- First turning link of a hanging robot arm, between axes J1 (vertical) and J2 (level).
- Datum: J1 at this part's upper rim, in mm.
- J1 reducer: flange 274 across, seated 37 inside the rim; pilot 236 by 35; twelve M10 on 256. Cables follow J1 through a 50 way.
- J1 motor: axis 97 beside J1, seat 95 below the rim; pilot 110, four M8 on 145.
- J2: 170 forward, 237 below the rim. Reducer seat 60 to one side; pilot 186 by 15, twelve M8 on 206. Motor on the other side, its seat 35 from the reducer's; same fixings as J1's.
- Scanner bracket 168 beside J1, four M8. Cable guard 178 behind, two M6.
- Turn: ±175°, then a stop against a 10 wide rib on the fixed base, at radius 175.
- Peak torques: J1 2,100, J2 2,750 N m.
- 60 a year.

Two bearing seats at right angles, two motors and a cable way call for a hollow, thick-and-thin body. Sand casting gives that at 60 a year, and ductile iron keeps it stiff close to the arm's root.

The mould parts on the plane through J1 that is square to J2, with 1.5° of draft. Milled seats get about 3 mm of stock. A round skirt of 150 mm radius surrounds the J1 reducer and leaves about 11 mm of wall. The J2 ear has a radius of 120 mm. Its reducer and motor sit back to back on a 20 mm wall, so the motor drives the reducer directly.

The cables twist in the 50 mm way as J1 turns, and would chafe on the sharp ends of a plain bore, whose upper edge stands 5 mm inside the reducer's. Both mouths are therefore rounded by 2 mm, each in a 60 mm flat. The lower mouth would otherwise lie half on the nose that carries the J1 motor and half on the skirt, 11 mm apart in height. So the nose is notched there down to the motor's seat, and the flat is milled 88 below the rim. The flat's own rim stands 5 mm back from the way, clear of the cables.

A nose and a tail are cast on for the scanner bracket and cable guard. The stop is a lug with an M10 screw, whose head meets the base's rib just past 175°. Peak torque puts 2,100 / 0.175 = 12 kN on it. After a hard crash a screw is changed, and the casting stays.

CAD program (build123d, mm):

```python
"""Turret. Origin on J1 at the upper rim; X runs forward, Y down and Z along J2 toward its reducer."""

import math
from collections import namedtuple
from functools import cache
from build123d import *

Servo = namedtuple("Servo", "frame length cap pilot pcd screw shaft stub key")
Reducer = namedtuple("Reducer", "od flange pcd count screw pilot back body high out out_pcd out_count out_screw recess bore offset reach")
Seat = namedtuple("Seat", "plane face cuts")  # a machined side: its plane, the window (x0, x1, y0, y1) that is faced, its holes
Cut = namedtuple("Cut", "kind points d depth sunk", defaults=[0])  # depth counts from sunk below the seat's plane
CENTRE = [(0, 0)]


def grid(xs, ys):
    return [(x, y) for x in xs for y in ys]


def pair(middle, span):
    return middle - span / 2, middle + span / 2


def ring(pcd, count, start=0, at=(0, 0)):
    turns = [math.radians(start + 360 * k / count) for k in range(count)]
    return [(at[0] + pcd / 2 * math.cos(t), at[1] + pcd / 2 * math.sin(t)) for t in turns]


def shifted(points, origins):
    return [(x + u, y + v) for u, v in origins for x, y in points]


def size(span):
    return span[1] - span[0]


PITCH = {3: 0.5, 4: 0.7, 5: 0.8, 6: 1, 8: 1.25, 10: 1.5, 12: 1.75, 16: 2, 20: 2.5, 24: 3}
CLEAR = {3: 3.4, 4: 4.5, 5: 5.5, 6: 6.6, 8: 9, 10: 11, 12: 13.5, 16: 17.5, 24: 25}
SERVO_130 = Servo(130, 160, 45, 110, 145, 8, 22, 55, 6)
SHOULDER = (170, 440)
STOCK, DRAFT, CLAMP_SINK = 3, 1.5, (17, 14)
ZERO_MARK = (4, 3)  # a dimple on each side of a joint; with a pin gauge in both, its encoder is set
J1 = Reducer(274, 22, 256, 12, 10, 236, 35, 226, 45, 180, 140, 8, 12, 5, 60, 97, 7)
J2 = Reducer(222, 20, 206, 12, 8, 186, 15, 186, 65, 150, 110, 8, 12, 5, 0, 0, 30)
BASE_H = 200
TURRET_Y, TURRET_R, TURRET_H, TURRET_PAD, TURRET_NOSE, TURRET_TAIL = BASE_H + 3, 150, 87, 95, -168, -178
J1_SEAT = BASE_H - J1.recess + J1.high - TURRET_Y
J1_STOP_R = 175
J1_STOP_SCREW = (10, 30)
J1_STOP_LUG = (30, 45)
EAR = (SHOULDER[0], SHOULDER[1] - TURRET_Y)
EAR_FACE, EAR_FLOOR = 60, 25
J2_EAR = (120, 92)
NOSE_SCREWS, TAIL_SCREWS = grid(pair(0, 100), (22, 62)), grid((12, 48), [50])
XY = Plane.XY
YZ = Plane.YZ
CUT = Mode.SUBTRACT


def face_at(origin, normal, x):
    return Plane(origin, x_dir=x, z_dir=normal)


def rod(d, z0, z1, points=CENTRE, plane=XY, mode=Mode.ADD):
    with Locations(*[plane.location * Pos(x, y, (z0 + z1) / 2) for x, y in points]):
        Cylinder(d / 2, abs(z1 - z0), mode=mode)


def bore(d, z0, z1, points=CENTRE, plane=XY):
    rod(d, z0, z1, points, plane, CUT)


def slab(xs, ys, zs, r=0, plane=XY, mode=Mode.ADD, points=CENTRE, taper=0):
    """A block between two values on each axis of the plane, its upright edges rounded by r."""
    with BuildSketch(plane.offset(zs[0])) as outline:
        with Locations(*shifted(points, [(sum(xs) / 2, sum(ys) / 2)])):
            RectangleRounded(size(xs), size(ys), r) if r else Rectangle(size(xs), size(ys))
    extrude(outline.sketch, amount=size(zs), taper=taper, mode=mode)


def prism(corners, zs, r=0, plane=XY, mode=Mode.ADD):
    with BuildSketch(plane.offset(zs[0])) as outline:
        Polygon(*corners, align=None)
        if r:
            fillet(outline.vertices(), r)
    extrude(outline.sketch, amount=size(zs), dir=plane.z_dir, mode=mode)


def turned(profile, plane=XY, mode=Mode.ADD):
    """Revolves (radius, z) or (radius, z, fillet) corners about the plane's normal."""
    with BuildSketch(face_at(plane.origin, -plane.y_dir, plane.x_dir)) as half:
        Polygon(*[p[:2] for p in profile], align=None)
        for corner in (p for p in profile if len(p) > 2):
            fillet(half.vertices().sort_by_distance(corner[:2])[0], corner[2])
    revolve(half.sketch, Axis(plane.origin, plane.z_dir), mode=mode)


def pointed(d, depth):
    """The end of a profile that a twist drill leaves."""
    return [(d / 2, -depth), (0, -depth - 0.3 * d)]


def sink(profile, points, plane):
    with BuildPart() as hole:
        turned([(0, 0), *profile])
    with Locations(*[plane.location * Pos(x, y) for x, y in points]):
        add(hole.part, mode=CUT)


def tap_drill(d):
    return round(d - PITCH[d] + 0.01, 1)


def tapped(d, depth, points=CENTRE, plane=XY):
    """Blind threads below the plane, each with its tap drill's run-out and point."""
    sink([(d / 2, 0), (d / 2, -depth), (tap_drill(d) / 2, -depth), *pointed(tap_drill(d), depth + 2 * PITCH[d])], points, plane)


def machine(seats):
    """Takes each seat's face, bores and holes out of the piece; a "fit" has a lead-in of 0.4, a "clamp" hole takes a fixture screw, "back" faces a collar from behind."""
    for seat in seats:
        if seat.face:
            slab(seat.face[:2], seat.face[2:], (0, 4 * STOCK), plane=seat.plane, mode=CUT)
        for cut in seat.cuts:
            top = seat.plane.offset(-cut.sunk)
            if cut.kind == "tap":
                tapped(cut.d, cut.depth, cut.points, top)
            elif cut.kind == "mark":
                sink([(cut.d / 2, 0), *pointed(cut.d, cut.depth)], cut.points, top)
            elif cut.kind == "clamp":
                sink([(CLAMP_SINK[0] / 2, 0), *pointed(*CLAMP_SINK)], cut.points, top)
                bore(cut.d, -cut.depth, 0, cut.points, top)
            elif cut.kind == "back":
                turned([(cut.d / 2, 0), (cut.d, 0), (cut.d, -cut.depth), (cut.d / 2, -cut.depth)], top, CUT)
            elif cut.kind == "window":
                slab(pair(0, cut.d[0]), pair(0, cut.d[1]), (-cut.depth, 0), cut.d[2], top, CUT, cut.points)
            elif cut.kind == "fit":
                r = cut.d / 2
                for x, y in cut.points:
                    turned([(0, 0), (r + 0.4, 0), (r, -0.4), (r, -cut.depth), (0, -cut.depth)], Plane(top.location * Pos(x, y)), CUT)
            else:
                bore(cut.d, -cut.depth, 0, cut.points, top)


def zero_mark(at, out=(1, 0, 0)):
    return Seat(Plane(at, z_dir=out), None, [Cut("mark", CENTRE, *ZERO_MARK)])


def servo_holes(s, at=(0, 0)):
    return ring(s.pcd, 4, 45, at)


def case_holes(r, at=(0, 0)):
    return ring(r.pcd, r.count, 180 / r.count, at)


SLOPE = math.tan(math.radians(DRAFT))


def end_draft(low, high, reach, plane):
    """Trims the ends along the plane's x to two flats each, which fall away from the parting along its y."""
    lean = SLOPE * reach
    prism([(low, 0), (low + lean, -reach), (high - lean, -reach), (high, 0), (high - lean, reach), (low + lean, reach)], pair(0, 800), plane=plane, mode=Mode.INTERSECT)


def ear_core(at, radius):
    """The motor's pocket in the J2 ear, with its print below the parting."""
    with BuildPart() as core:
        turned([(0, -40), (radius - 2, -40), (radius + 1, 0), (radius, EAR_FLOOR - STOCK, 3), (0, EAR_FLOOR - STOCK)], Plane((*at, 0)))
    return core.part


def ear_seats(at, face, pocket, r, s, *more):
    """The reducer's seat on one side of an ear and the motor's on the other."""
    wall = EAR_FACE - r.back - EAR_FLOOR
    return [
        Seat(XY.offset(EAR_FACE), face, [Cut("fit", [at], r.pilot, r.back), Cut("pocket", [at], s.shaft + 18, wall, r.back), Cut("tap", case_holes(r, at), r.screw, 17), *more]),
        Seat(face_at((*at, 0), (0, 0, -1), (1, 0, 0)), None, [
            Cut("pocket", CENTRE, 2 * pocket - 6, STOCK + 1, EAR_FLOOR - STOCK - 1), Cut("fit", CENTRE, s.pilot, 4, EAR_FLOOR), Cut("tap", servo_holes(s), s.screw, 14, EAR_FLOOR)]),
    ]


J1_PLANE = face_at((0, 0, 0), (0, -1, 0), (-1, 0, 0))
J1_STOP_AT = [(-J1_STOP_R, 0)]
WAY_R, WAY_FLAT_R, WAY_MOUTH = J1.bore / 2 - 5, J1.bore / 2, 2  # the cable way, the flat round each end and the round on each mouth
WAY_TOP, WAY_LOW = -J1_SEAT - J1.back, STOCK - TURRET_H - 4  # the pilot's floor, and the lower flat, which lies under the cast skin
CABLE_WAY = [
    (0, WAY_TOP), (WAY_FLAT_R, WAY_TOP), (WAY_FLAT_R, WAY_TOP - 1), (WAY_R, WAY_TOP - 1, WAY_MOUTH),
    (WAY_R, WAY_LOW, WAY_MOUTH), (WAY_FLAT_R, WAY_LOW), (WAY_FLAT_R, WAY_TOP - 32), (0, WAY_TOP - 32)]
J1_MOTOR = face_at((0, TURRET_PAD, -J1.offset), (0, 1, 0), (-1, 0, 0))
NOSE = face_at((0, 0, TURRET_NOSE), (0, 0, -1), (-1, 0, 0))
TAIL = face_at((TURRET_TAIL, 0, 0), (-1, 0, SLOPE), (SLOPE, 0, 1))
TURRET_SEATS = [
    Seat(J1_PLANE, (-J1_STOP_R - J1_STOP_LUG[0] / 2 - 5, -TURRET_TAIL + 8, -TURRET_R - 5, -TURRET_NOSE + 5), [
        Cut("pocket", CENTRE, J1.od + 4, J1_SEAT), Cut("fit", CENTRE, J1.pilot, J1.back, J1_SEAT),
        Cut("pocket", [(0, J1.offset)], 38, 24, J1_SEAT + J1.back),
        Cut("tap", case_holes(J1), J1.screw, 20, J1_SEAT), Cut("tap", J1_STOP_AT, J1_STOP_SCREW[0], J1_STOP_SCREW[1] + 2)]),
    Seat(J1_MOTOR, None, [
        Cut("window", [(0, -10)], (170, 156, 10), 8, -8), Cut("window", [(0, J1.offset)], (66, 90, 10), 8, -8),  # the second notches the nose round the cable way
        Cut("fit", CENTRE, SERVO_130.pilot, 4), Cut("tap", servo_holes(SERVO_130), 8, 14)]),
    *ear_seats(EAR, (25, EAR[0] + 125, 112, EAR[1] + 125), J2_EAR[1], J2, SERVO_130),
    Seat(J1_PLANE, None, [Cut("drill", case_holes(J1)[7:], CLEAR[6], TURRET_PAD - 30, 30)]),  # run on through, for the fixture's screws
    Seat(NOSE, None, [Cut("tap", NOSE_SCREWS, 8, 14)]),
    Seat(TAIL, None, [Cut("tap", TAIL_SCREWS, 6, 12)]),
    zero_mark((0, 8, TURRET_R), (0, 0, 1)),
    zero_mark((EAR[0] + J2_EAR[0] - 1, EAR[1], EAR_FACE - 8)),
]


@cache
def turret_casting():
    with BuildPart() as turret:
        turned([(0, 4 * STOCK), (TURRET_R, 4 * STOCK), (TURRET_R, -TURRET_H - 5, 16), (0, -TURRET_H - 5)], J1_PLANE)
        end_draft(-5.5, TURRET_H + 4, TURRET_R + 1, YZ)
        slab((-78, 78), (-5.5, TURRET_PAD + 7), (0, -TURRET_NOSE), 10, NOSE.offset(TURRET_NOSE), taper=DRAFT)  # nose for the J1 motor
        slab((TURRET_TAIL, -120), (20, 76), (0, 60), 8, taper=DRAFT)  # tail for the cable guard
        half, high = J1_STOP_LUG[0] / 2, J1_STOP_LUG[1]
        with BuildSketch() as lug:  # for J1's stop screw
            with Locations((J1_STOP_R + half, -5.5)):
                RectangleRounded(4 * half, high + 5.5, 4, align=(Align.MAX, Align.MIN))
        extrude(amount=half, both=True, taper=DRAFT)
        with BuildSketch() as ear:
            with Locations(EAR):
                Circle(J2_EAR[0])
            Polygon((36, 60), (160, 30), (EAR[0] + 98, EAR[1] - 66), (EAR[0] - 118, EAR[1] + 10), align=None)
        extrude(amount=EAR_FACE + STOCK, taper=DRAFT)
    return turret.part


def turret_cores():
    outer, inner = J1.od / 2 + 2 - STOCK, J1.pilot / 2 - STOCK
    with BuildPart() as cup:
        turned([(0, 85), (outer, 60), (outer, STOCK + 1 - J1_SEAT), (inner, STOCK - J1_SEAT), (inner, 2 * STOCK - J1_SEAT - J1.back), (0, STOCK - J1_SEAT - J1.back)], J1_PLANE)
    return [cup.part, ear_core(EAR, J2_EAR[1])]


blank = turret_casting()
cores = turret_cores()
seats = TURRET_SEATS

with BuildPart() as piece:
    add(blank)
    for core in cores:
        add(core, mode=CUT)
    machine(seats)
    turned(CABLE_WAY, J1_PLANE, CUT)

result = piece.part
```
